- This part lines a round access port in a steel drum, so that a hand or a cable can pass without touching a cut edge.
- Datum: the drum's upright axis. The port's axis is radial.
- The drum's wall lies between radii 446 and 452 mm and has a hole of 115.6 mm.
- A stiffening ring lies on the wall, out to radius 455 mm, with a hole of 116 mm.
- Clear opening wanted: at least 95 mm.
- Inside the drum, moving parts sweep out to a radius of 300 mm.
- Load: handling only. The drum itself carries 846 kg.
- Four are needed each year, for indoor use.

A short piece of standard steel tube does this job with two saw cuts and rounded edges. I take 114.3 × 4 mm in S235, which welds to the drum; the model rounds it to 114 mm. It enters the 115.6 mm hole with 0.65 mm all round and leaves 106 mm clear, more than the 95 mm asked for.

The length is 50 mm. With its outer end at radius 455 mm, level with the stiffening ring at top and bottom, the inner end lies at 405 mm. That is 105 mm clear of the moving parts. Because the wall is curved, it meets the tube further in at the sides than at the top: its inner face runs from 446 down to about 442 mm. Square ends still cover it everywhere, with at least 37 mm to spare inside, so no saddle-shaped cut is needed.

The saw leaves sharp edges at both ends, just where a hand or a cable passes, so plain cut ends would miss the collar's purpose. I round the edges of both ends, inside and outside, to 1 mm before the collar is welded in. That leaves 2 mm of the 4 mm wall flat at each end, and the clear opening stays 106 mm.

The model, in CadQuery:

```python
"""Port collar. z runs outward along the port's axis; z = 0 is the inner end, 405 mm from the drum's axis."""

import cadquery as cq

DRUM_PORT_D = 114
COLLAR_WALL = 4
COLLAR_LENGTH = 50
COLLAR_ROUND = 1  # edges of both ends, inside and outside, where a hand or a cable passes; rounded before welding
d = DRUM_PORT_D
wall = COLLAR_WALL
length = COLLAR_LENGTH

result = (
    cq.Workplane("XY")
    .circle(d / 2)
    .circle(d / 2 - wall)
    .extrude(length)
    .edges("%CIRCLE")
    .fillet(COLLAR_ROUND)
)
```
